Crews change propellers in the field, so we need a nut that clamps a wooden propeller on its motor and gives the hub a smooth front. It serves both motors of a survey aircraft, which turn opposite ways and are also braked electrically in flight.

The stud is M8 x 1.25 and stands 8.9 mm above the washer that the nut presses on; the washer is 16 mm across. Motor torque peaks at 0.7 N m and passes by friction at the hub's clamped face. The crew carries a bar of about 2.4 mm to tighten with, and no spanner. Nothing may shake loose, and the stud's thread must survive many changes. Outdoor use; 120 a year.

Whichever way the thread is cut, one of the two motors tends to undo it, and braking does the same to the other. So the nut needs a lock of its own. I put an M3 set screw in its side, 4 mm above the base, where it meets the stud; with a nylon tip it grips without harming the thread. The bar can't turn it, so the crew must also carry a 1.5 mm hex key, to slacken the screw before each change and tighten it afterwards.

The nut is turned from 6061-T6 bar, 16 mm across to match the washer and 26 mm long. That leaves a 4 mm wall round the M8 thread, just the length of the set screw. The thread is 12 mm deep, so the stud can't bottom before the propeller is clamped.

Above a 6 mm straight base the outside curves in to a 4 mm tip. A 2.5 mm cross hole for the bar lies 19.5 mm up, in solid metal beyond the end of the tapping drill. The hole goes right through, so the bar can be pushed from both ends. Black paint protects the outside.

The part in OpenSCAD (millimetres):

```openscad
// Cone nut. Clamps the propeller on the knurled face of the motor's M8 adapter, over a spring washer; the cross hole takes a tommy bar.

$fn = 96;

SHAFT_D = 8;
CONE_D = 16;
CONE_L = 26;
CONE_R = 36.4;
CONE_BAR = 19.5;
CONE_LOCK = 4;  // a set screw so far from its base locks each cone nut; its nylon tip spares the motor's thread
eps = 0.01;

// points between a and b on a counterclockwise arc of radius r
function arc(a, b, r, n = 32) =
    let (
        d = b - a,
        l = norm(d),
        c = (a + b) / 2 + sqrt(r * r - l * l / 4) * [-d[1], d[0]] / l,
        t0 = atan2(a[1] - c[1], a[0] - c[0]),
        t1 = atan2(b[1] - c[1], b[0] - c[0])
    )
    [for (i = [1 : n - 1]) let (t = t0 + (t1 - t0) * i / n) c + r * [cos(t), sin(t)]];

module cone() {
    base = [CONE_D / 2, 6];
    tip = [2, CONE_L];
    rotate_extrude()
        polygon(concat(
            [[0, CONE_L], [0, 0], [CONE_D / 2, 0], base],
            arc(base, tip, CONE_R),
            [tip]
        ));
}

difference() {
    cone();
    translate([0, 0, -eps]) cylinder(d = SHAFT_D, h = 12 + eps);
    translate([0, 0, -eps]) cylinder(d = 6.8, h = 15 + eps);
    translate([-CONE_D, 0, CONE_BAR]) rotate([0, 90, 0]) cylinder(d = 2.5, h = 2 * CONE_D);
    translate([0, 0, CONE_LOCK]) rotate([0, 90, 0]) cylinder(d = 3, h = CONE_D);
}
```
